Turning body of a palletizing robot, between waist and shoulder. Datum: waist axis, base's mounting face, forearm's mid-plane. Left and right are as seen from the front, facing the robot.

- **Waist reducer**, below: face at 326 mm; spigot 296 × 12 mm; sixteen M12 on 324 mm.
- **Waist motor**, upright, 120 mm left: face at 440 mm; pilot 110 mm; four M8 on 145 mm.
- **On the waist axis:** bearing, 95 × 10 mm, from 396 mm; seal, 80 × 8 mm, under 440 mm.
- **Shoulder axis:** 220 mm ahead, 564 mm up. Reducer face 37 mm right: spigot 255 × 25 mm, sixteen M12 on 276 mm. Motor face 59 mm left, same pattern as the waist's.
- **Rod anchor:** four M12 at 360 mm height, 172 and 226 mm right, 106 mm behind and 6 mm ahead; a 10 mm dowel midway in each pair, 199 mm right.
- **Stop block:** upright face 230 mm ahead, 322 mm up; two M12, 24 mm to each side, and a 16 mm dowel between them.
- **Harness bracket:** face at 440 mm, 80 mm behind; two M6, 15 mm to each side.
- **Zero pins**, 8 mm: the waist's upright, 181 mm behind and 85 mm left; the shoulder's level, 166 mm above its axis.
- **Arm's buffers**, 127 to 193 mm right; with the arm upright, 162 mm ahead and behind, 80 mm under the shoulder axis. They land at 23° back and 73° forward: 77 kN.
- 200 a year; grease inside.

Two gear rooms, two motor seats and a stop meet in one body, so it is cast in sand and machined from five sides. The 77 kN blow decides the metal. I estimate 155 MPa in the neck under the shoulder and 235 MPa at the stop's root, still to be tested. Ductile iron yields before it breaks; grey iron would crack.

A 440 mm plate bolts to the waist reducer. A dome over it encloses the gears, with a boss up to the motor's face. The shoulder drum is 306 mm across and 96 mm long, with its reducer and motor on opposite ends.

Both buffers meet one rib, which reaches 195 mm to the right. Its two upper faces are sloped so that each buffer lands flat at its own limit. The rib is hollow for 85 mm, with walls of 20 mm at the mouth and 24 mm at the floor, to avoid a heavy lump that would shrink badly.

Three cores form the two gear rooms and the rib's hollow.

The part in FreeCAD (millimetres):

```python
"""Swivel. X points ahead, Y to the brief's right and Z up; J1 is the waist, J2 the shoulder and J3 the elbow."""

import math
import FreeCAD as App
import Part
from FreeCAD import Vector

J2_AHEAD, J2_HIGH = 220, 564
REAR_CORNER = (-270, 190)  # the rear rod's pivot, ahead of and above the shoulder
WAIST = 90
LEAN_STOPS = (-23, 73)
DRAFT = 1.5
STOCK = 3  # on machined faces of castings
CORED = 8  # a cored hole is this much under its bore
PRINT = 45  # length of core prints
BLEND = 4  # where a boss meets a casting
LEAD_IN = 0.8
FINE = 1.5  # pitch of lock nuts, glands and grease plugs
PAST_REAMER = 4  # a blind dowel hole is drilled this much deeper
TIGHT = 0.04  # the bearing's seat is half of this under size, so that it grips the outer ring
MILL_R = 10  # corner of milled flats
PITCH = {6: 1, 8: 1.25, 12: 1.75}
TAP_DRILL = {6: 5, 8: 6.8, 12: 10.2}
CENTRE = [(0, 0)]


def polar(r, angle):
    return r * math.cos(math.radians(angle)), r * math.sin(math.radians(angle))


def circle_of(count, d, start=0):
    return [polar(d / 2, start + 360 * k / count) for k in range(count)]


def mirrored(points):
    """A pattern as the face opposite has it."""
    return [(x, -y) for x, y in points]


def top(x, y, z):
    """A face that looks up. Like the four that follow, its z points out of the metal."""
    return App.Placement(Vector(x, y, z), App.Rotation())


def under(x, y, z):
    return App.Placement(Vector(x, y, z), App.Rotation(Vector(1, 0, 0), 180))


def right(x, y, z):
    return App.Placement(Vector(x, y, z), App.Rotation(Vector(1, 0, 0), -90))


def left(x, y, z):
    return App.Placement(Vector(x, y, z), App.Rotation(Vector(1, 0, 0), 90))


def front(x, y, z):
    return App.Placement(Vector(x, y, z), App.Rotation(Vector(1, 1, 1), 120))


def outline(points, inset=0, z=0):
    """A closed wire in XY; a third figure is that corner's radius. A convex one can be drawn inset."""
    count = len(points)
    turns = []
    for k, point in enumerate(points):
        x, y = point[:2]
        before, after = points[k - 1], points[(k + 1) % count]
        a = Vector(before[0] - x, before[1] - y, 0).normalize()
        b = Vector(after[0] - x, after[1] - y, 0).normalize()
        half = a.getAngle(b) / 2
        middle = (a + b).normalize()
        corner = Vector(x, y, z) + middle * (inset / math.sin(half))
        r = point[2] - inset if len(point) == 3 else 0
        if r > 0:
            reach = r / math.tan(half)
            turns.append((corner + a * reach, corner + middle * (r / math.sin(half) - r), corner + b * reach))
        else:
            turns.append((corner,))
    edges = []
    for k, turn in enumerate(turns):
        if len(turn) == 3:
            edges.append(Part.Arc(*turn).toShape())
        edges.append(Part.LineSegment(turn[-1], turns[(k + 1) % count][0]).toShape())
    return Part.Wire(edges)


def rectangle(x0, x1, y0, y1, r):
    return [(x0, y0, r), (x1, y0, r), (x1, y1, r), (x0, y1, r)]


def sink(part, on, points, d, depth, above=0):
    tools = [Part.makeCylinder(d / 2, depth + above, Vector(x, y, -depth)).transformed(on.toMatrix()) for x, y in points]
    return part.cut(tools)


def faced(part, on, d, high=2 * STOCK):
    """A round face, cut down from `high` above it."""
    return sink(part, on, CENTRE, d, 0, high)


def flat(part, on, w, h, high=2 * STOCK):
    """A milled flat, step or slot, cut down from `high` above it."""
    face = Part.Face(outline(rectangle(-w / 2, w / 2, -h / 2, h / 2, MILL_R)))
    return part.cut(face.extrude(Vector(0, 0, high)).transformed(on.toMatrix())).removeSplitter()


def lead_in(part, on, d):
    """The chamfer at the mouth of a bore."""
    cone = Part.makeCone(d / 2 - 1, d / 2 + LEAD_IN, LEAD_IN + 1, Vector(0, 0, -LEAD_IN - 1))
    return part.cut(cone.transformed(on.toMatrix()))


def bored(part, on, d, depth):
    """An H7 seat with a lead-in; its floor is the shoulder."""
    return lead_in(sink(part, on, CENTRE, d, depth), on, d)


def pilot_drill(d):
    return d - (0.5 if d > 13 else 0.2)


def doweled(part, on, points, d, depth):
    """A blind H7 hole."""
    part = sink(part, on, points, d, depth)
    return sink(part, on, points, pilot_drill(d), depth + PAST_REAMER)


def tapped(part, on, points, m, depth):
    """A blind metric thread, drilled three pitches deeper."""
    part = sink(part, on, points, m, depth)
    return sink(part, on, points, TAP_DRILL[m], depth + 3 * PITCH[m])


def grease_port(part, on, spot, high, passage=0):
    """M16 x 1.5, for a DIN 908 plug or a grease gun's adapter, with its spot face and the way into its gear room."""
    part = sink(part, on, CENTRE, spot, 0, high)
    if passage:
        part = sink(part, on, CENTRE, 16 - FINE, passage)
    return sink(part, on, CENTRE, 16, 15)


def spun(*points):
    """The solid of a half section (r, z) about Z; a third figure is that corner's radius."""
    half = Part.Face(outline(points)).rotated(Vector(0, 0, 0), Vector(1, 0, 0), 90)
    return half.revolve(Vector(0, 0, 0), Vector(0, 0, 1), 360)


def drafted(points, on, up, down=0, taper=DRAFT, inset=0):
    """A convex outline on a parting plane, drawn out to each side with draft."""
    slope = math.tan(math.radians(taper))
    sides = []
    for amount in (up, -down):
        if amount:
            ends = [outline(points, inset), outline(points, inset + abs(amount) * slope, amount)]
            sides.append(Part.makeLoft(ends, True, True))
    solid = sides[0].fuse(sides[1]) if len(sides) == 2 else sides[0]
    return solid.transformed(on.toMatrix())


def pad(on, x0, x1, y0, y1, up, down=0, r=6, taper=DRAFT):
    return drafted(rectangle(x0, x1, y0, y1, r), on, up, down, taper)


def rounded(part, r, y):
    """With the edges of the end face at y rounded."""
    return part.makeFillet(r, [e for e in part.Edges if abs(e.CenterOfMass.y - y) < 1e-3])


def stub(on, d, up, down=0, taper=DRAFT):
    """A round boss or core along the pull."""
    slope = math.tan(math.radians(taper))
    waist = [(d / 2, 0)] if up and down else []
    solid = spun((0, -down), (d / 2 - down * slope, -down), *waist, (d / 2 - up * slope, up), (0, up))
    return solid.transformed(on.toMatrix())


# AC servo motor 130 frame
SERVO_PILOT, SERVO_HOLES, SERVO_M = 110, circle_of(4, 145, 45), 8
# hollow cycloidal reducer 347
J1_GEAR_D, J1_GEAR_SPIGOT, J1_GEAR_SUNK, J1_GEAR_HOLES = 347, 296, 12, circle_of(16, 324, 180 / 16)
# cycloidal reducer 298
J2_GEAR_SPIGOT, J2_GEAR_SUNK, J2_GEAR_HOLES = 255, 25, circle_of(16, 276, 180 / 16)
PILOT = 4  # length of the pilots on motors and reducer outputs
MODULE, PINION_TEETH, CENTRE_TEETH = 2.5, 19, 77  # the spur stage of J1
J1_MOTOR_Y = -MODULE * (PINION_TEETH + CENTRE_TEETH) / 2


def reducer_seat(part, on, spigot, sunk, holes, thread):
    """Spigot seat and screw threads for a reducer's case."""
    return tapped(bored(part, on, spigot, sunk + 1), on, holes, 12, thread)


def servo_face(part, on):
    return tapped(lead_in(part, on, SERVO_PILOT), on, SERVO_HOLES, SERVO_M, 2 * SERVO_M)


J1_CASE_Z = 326  # the swivel's face for the reducer
ZERO_PIN = 8  # a pin through a pair of reamed holes sets an axis to its zero
J1_ZERO_R, J1_ZERO_AT = 200, 115
PLATE_R, PLATE_UNDER, PLATE_TOP = 220, 298, 354
DOME_R, DOME_TOP = 140, 412
J1_MOTOR_Z = 440
DRUM_R, DRUM_LEFT, DRUM_RIGHT, DRUM_BACK = 153, -59, 37, 88
EAR_OUT, EAR_UNDER, EAR_TOP = 246, 325, 360  # carries the anchor post
ANCHOR_X = J2_AHEAD + REAR_CORNER[0]
ANCHOR_HOLES = [(x, y) for x in (-56, 56) for y in (172, 226)]
STOP_OUT, STOP_Z = 230, 322  # face and height of the J1 stop block
STOP_HOLES, STOP_DOWEL = [(-24, 0), (24, 0)], (16, 30)  # a dowel takes the shear at the J1 and J3 stops
ANCHOR_DOWEL, ANCHOR_DOWELS = (10, 24), [(-56, 199), (56, 199)]
BUFFER_W = 45
BUFFER_H = 40
BUFFER_SEAT = (-40, 160, 162.5)  # the buffers' middle on the upper arm's lugs, front and rear, with X from shoulder to elbow and Z to the rear
RIB_LONG, RIB_UNDER, RIB_WALL = 195, 340, 25  # the rib that they meet
RIB_HOLLOW, RIB_CORE = 85, (156, 385, 40)  # depth of its hollow; x, z and diameter of the hole that runs on from there
CENTRE_BEARING_Z = 396
PINION_ROOM = [(16, 336), (18, 346), (32, 360), (32, 385)]  # r, z; it narrows over the reducer's seat, which stays whole for the O-ring
J1_MOTOR_FACE = top(0, J1_MOTOR_Y, J1_MOTOR_Z)
J2_MOTOR_FACE, J2_CASE_FACE = left(J2_AHEAD, DRUM_LEFT, J2_HIGH), right(J2_AHEAD, DRUM_RIGHT, J2_HIGH)
J1_CASE_FACE = under(0, 0, J1_CASE_Z)
ANCHOR_FACE = top(ANCHOR_X, 0, EAR_TOP)
STOP_FACE = front(STOP_OUT, 0, STOP_Z)
WAIST_PAD = top(-80, 0, J1_MOTOR_Z)  # for the bracket that clamps the harness
BRACKET_HOLES = [(0, -15), (0, 15)]
J2_ZERO_R = 166


def rib_face(side, lean):
    """Inner and outer corner (x, z) of the face that a shoulder buffer lands on, taken back to the parting.

    side is -1 at the front and 1 at the rear."""
    x, y, z = BUFFER_SEAT
    out, up = polar(1, DRAFT)
    high = BUFFER_H - y * math.tan(math.radians(DRAFT))
    turn = App.Rotation(Vector(0, 1, 0), lean - 90)
    corners = []
    for u in (-BUFFER_W / 2, BUFFER_W / 2 + 6):
        p = turn.multVec(Vector(x + u * up - high * out, 0, side * (z + u * out + high * up)))
        corners.append((J2_AHEAD + p.x, J2_HIGH + p.z))
    return corners


def rib_outline():
    rear, ahead = rib_face(1, LEAN_STOPS[0]), rib_face(-1, LEAN_STOPS[1])
    corners = [(rear[1][0], RIB_UNDER), (ahead[1][0], RIB_UNDER), *ahead[::-1], *rear]
    return [(x, z, 8) for x, z in corners]


def hollow_outline():
    """The rib's outline with its front face run down to the underside; radii are those before the wall is taken off."""
    rear, ahead = rib_face(1, LEAN_STOPS[0]), rib_face(-1, LEAN_STOPS[1])
    (x0, z0), (x1, z1) = ahead
    foot = x1 + (x1 - x0) * (z1 - RIB_UNDER) / (z0 - z1)
    corners = [(rear[1][0], RIB_UNDER), (foot, RIB_UNDER), ahead[0], *rear]
    return [(x, z, RIB_WALL + 6) for x, z in corners]


def wall_outline(amount, whole):
    """Drum and neck, drawn in by the draft at `amount` from the parting; if not whole, the drum ends at its back."""
    inset = abs(amount) * math.tan(math.radians(DRAFT))
    blend = 40
    centre = Vector(J2_AHEAD, J2_HIGH, amount)
    low = Vector(PLATE_R - 18, PLATE_TOP - 24, amount)
    along = (Vector(J2_AHEAD + 90, J2_HIGH - 100, amount) - low).normalize()
    out = Vector(along.y, -along.x, 0)

    # the blend between the neck's front and the drum
    across = blend - (centre - low).dot(out)
    middle = centre + out * across - along * math.sqrt((DRUM_R + blend) ** 2 - across ** 2)
    to_drum = (centre - middle).normalize()
    blend_start = middle - out * (blend + inset)
    blend_mid = middle + (to_drum - out).normalize() * (blend + inset)
    r = DRUM_R - inset
    blend_end = centre - to_drum * r

    back = DRUM_BACK + inset
    rise = math.sqrt(r ** 2 - (back - J2_AHEAD) ** 2)
    drum_end = Vector(back, J2_HIGH - rise if whole else J2_HIGH + rise, amount)
    low_back = Vector(back, low.y + inset, amount)
    low_front = low - out * inset + along * (inset * (1 + out.y) / along.y)
    return Part.Wire([
        Part.LineSegment(low_back, low_front).toShape(),
        Part.LineSegment(low_front, blend_start).toShape(),
        Part.Arc(blend_start, blend_mid, blend_end).toShape(),
        Part.Arc(blend_end, centre + Vector(0, r, 0), drum_end).toShape(),
        Part.LineSegment(drum_end, low_back).toShape(),
    ])


def wall_side(amount, whole):
    solid = Part.makeLoft([wall_outline(0, whole), wall_outline(amount, whole)], True, True)
    return solid.transformed(left(0, 0, 0).toMatrix())


def swivel_body():
    parting = left(0, 0, 0)  # x is X and y is Z here; "up" is the motors' side
    low = PLATE_UNDER - STOCK
    body = spun((0, low - 9), (PLATE_R + 8, low - 9), (PLATE_R + 8, low + 14, 6), (PLATE_R, low + 22, 6), (PLATE_R, PLATE_TOP, 7),
                (DOME_R, PLATE_TOP + 7, 10), (DOME_R, DOME_TOP - 1, 14), (0, DOME_TOP + 10))
    body = body.common(pad(parting, -250, 250, low - 2.6, 500, 240, 240, r=8))
    boss = rounded(pad(parting, -66, 66, PLATE_TOP - 20, J1_MOTOR_Z + 6.5, 66 - J1_MOTOR_Y, 62, r=8), 7, 62)  # boss for J1's motor and the cable tube
    body = body.fuse(boss).removeSplitter()

    drum_end = DRUM_LEFT + 3
    drum = rounded(wall_side(-drum_end, False), 8, drum_end)
    body = body.multiFuse([drum, wall_side(-DRUM_RIGHT - STOCK, True)]).removeSplitter()
    # keeps the neck's metal thin
    body = body.cut(pad(left(180, DRUM_LEFT, 386), -37, 37, -18, 18, 0, -DRUM_LEFT - 2, r=14, taper=3))
    body = body.cut(stub(left(180 - 56, DRUM_LEFT, 386 + 58), 40, 0, -DRUM_LEFT - 2, taper=3))

    body = body.fuse(stub(left(J2_AHEAD, 0, J2_HIGH), 186, STOCK - DRUM_LEFT)).removeSplitter()
    middle = Vector(J2_AHEAD, drum_end, J2_HIGH)
    foot = [e for e in body.Edges
            if abs(e.CenterOfMass.y - drum_end) < 1e-3 and all(v.Point.distanceToPoint(middle) < 100 for v in e.Vertexes)]
    body = body.makeFillet(BLEND, foot)

    drum_front = App.Placement(Vector(J2_AHEAD, 0, J2_HIGH), App.Rotation(Vector(0, 1, 0), 52) * parting.Rotation)
    return body.multiFuse([
        pad(parting, ANCHOR_X - 84, ANCHOR_X + 84, EAR_UNDER - 6, EAR_TOP + 9, 0, EAR_OUT, r=10),
        rounded(drafted(rib_outline(), parting, 0, RIB_LONG), 2, RIB_LONG),  # stops the shoulder both ways
        pad(parting, WAIST_PAD.Base.x - 30, 0, DOME_TOP - 6, J1_MOTOR_Z + STOCK + 1, 36, 36),
        pad(drum_front, DRUM_R - 12, DRUM_R + 3, -9, 9, 24, 10, r=2),  # pad on the drum's front
        pad(parting, 190, STOP_OUT + 4.5, PLATE_UNDER + 1, PLATE_TOP - 6, 44, 44),
        pad(parting, J2_AHEAD - 24, J2_AHEAD + 24, J2_HIGH + DRUM_R - 20, J2_HIGH + J2_ZERO_R + 13, 6, 30),  # lug for the zero pin
    ]).removeSplitter()


def swivel_cores():
    """The room of the J1 gears, the room of the J2 reducer and the hollow of the rib, with their prints."""
    low, seat = PLATE_UNDER - PRINT, J1_CASE_Z + J1_GEAR_SUNK
    r = (J1_GEAR_D - 2) / 2
    spigot = (J1_GEAR_SPIGOT - CORED) / 2
    gears = spun((0, low - 6), (r, low), (r, J1_CASE_Z - STOCK), (spigot, J1_CASE_Z - STOCK), (spigot, seat + 2), (122, seat + 4),
                 (122, CENTRE_BEARING_Z - 8), (114, CENTRE_BEARING_Z + 1), (54, CENTRE_BEARING_Z + 1), (52, CENTRE_BEARING_Z - STOCK),
                 (33, CENTRE_BEARING_Z - STOCK), (33, J1_MOTOR_Z + 20), (0, J1_MOTOR_Z + 20))
    r = (SERVO_PILOT - CORED) / 2
    pinion = spun((0, PINION_ROOM[0][1]), *PINION_ROOM, (r, 404), (r, J1_MOTOR_Z + 20), (0, J1_MOTOR_Z + 20))
    pinion = pinion.translated(Vector(0, J1_MOTOR_Y, 0))

    on = left(J2_AHEAD, 0, J2_HIGH)
    drum = [stub(on, 226, -DRUM_LEFT - 26, 20),
            stub(on, SERVO_PILOT - CORED + 1, PRINT - DRUM_LEFT),
            stub(right(J2_AHEAD, DRUM_RIGHT - J2_GEAR_SUNK + 2, J2_HIGH), J2_GEAR_SPIGOT - CORED, J2_GEAR_SUNK + PRINT)]

    x, z, d = RIB_CORE
    rib = [drafted(hollow_outline(), left(0, RIB_LONG, 0), RIB_HOLLOW, PRINT, inset=RIB_WALL),
           stub(left(x, 0, z), d, PRINT - DRUM_LEFT, RIB_LONG - RIB_HOLLOW + 10)]
    return [gears, pinion, *drum, *rib]


swivel = swivel_body()
for core in swivel_cores():
    swivel = swivel.cut(core)

# for the fixture
swivel = sink(swivel, top(0, 0, PLATE_TOP + 2), [polar(200, a) for a in (74, 180, 300)], 8, PLATE_TOP - PLATE_UNDER + 8)

# under
swivel = faced(swivel, under(0, 0, PLATE_UNDER), 2 * PLATE_R + 50, 12)
swivel = faced(swivel, J1_CASE_FACE, J1_GEAR_D + 7, J1_CASE_Z - PLATE_UNDER)
swivel = reducer_seat(swivel, J1_CASE_FACE, J1_GEAR_SPIGOT, J1_GEAR_SUNK, J1_GEAR_HOLES, 24)
swivel = faced(swivel, under(0, 0, CENTRE_BEARING_Z), 112)
swivel = bored(swivel, under(0, 0, CENTRE_BEARING_Z), 95 - TIGHT / 2, 10)
swivel = faced(swivel, under(0, 0, CENTRE_BEARING_Z + 12), 86, 2)  # bearing 6815, with its inner ring free
swivel = sink(swivel, under(0, 0, PLATE_UNDER), mirrored([polar(J1_ZERO_R, J1_ZERO_AT + WAIST)]), ZERO_PIN, PLATE_TOP - PLATE_UNDER + STOCK)

# top
swivel = faced(swivel, top(0, 0, J1_MOTOR_Z), 94, 9)
swivel = flat(swivel, J1_MOTOR_FACE, 136, 140, 9)
swivel = flat(swivel, WAIST_PAD, 80, 92, 9)
swivel = sink(swivel, J1_MOTOR_FACE, CENTRE, SERVO_PILOT, PILOT + 2)
swivel = servo_face(swivel, J1_MOTOR_FACE)
swivel = bored(swivel, top(0, 0, J1_MOTOR_Z), 80, 8)  # lip seal 60 x 80
swivel = flat(swivel, top(ANCHOR_X, 204, EAR_TOP), 176, 108, 10)
swivel = tapped(swivel, ANCHOR_FACE, ANCHOR_HOLES, 12, 21)
swivel = doweled(swivel, ANCHOR_FACE, ANCHOR_DOWELS, ANCHOR_DOWEL[0], ANCHOR_DOWEL[1] / 2)
swivel = grease_port(swivel, top(-60, 88, DOME_TOP - 2), 26, 8)
swivel = tapped(swivel, WAIST_PAD, BRACKET_HOLES, 6, 12)
swivel = grease_port(swivel, top(J2_AHEAD, -24, J2_HIGH + DRUM_R - 3), 26, 4, 40)

# right; the motor's pilot is bored from the reducer's side so that the two lie in line
swivel = faced(swivel, J2_CASE_FACE, 2 * DRUM_R)
swivel = reducer_seat(swivel, J2_CASE_FACE, J2_GEAR_SPIGOT, J2_GEAR_SUNK, J2_GEAR_HOLES, 22)
swivel = sink(swivel, right(J2_AHEAD, DRUM_LEFT + 28, J2_HIGH), CENTRE, SERVO_PILOT, 28 + 1)
swivel = sink(swivel, right(J2_AHEAD, 30, J2_HIGH + J2_ZERO_R), CENTRE, ZERO_PIN, 36)

# left
swivel = faced(swivel, J2_MOTOR_FACE, 190)
swivel = servo_face(swivel, J2_MOTOR_FACE)

# front
swivel = flat(swivel, STOP_FACE, 128, 72, 8)
swivel = tapped(swivel, STOP_FACE, STOP_HOLES, 12, 26)
swivel = doweled(swivel, STOP_FACE, CENTRE, STOP_DOWEL[0], STOP_DOWEL[1] / 2)
swivel = grease_port(swivel, front(J2_AHEAD + 128, -6, J2_HIGH - 68), 28, 18, 44)

result = swivel.removeSplitter()
Part.show(result)
```
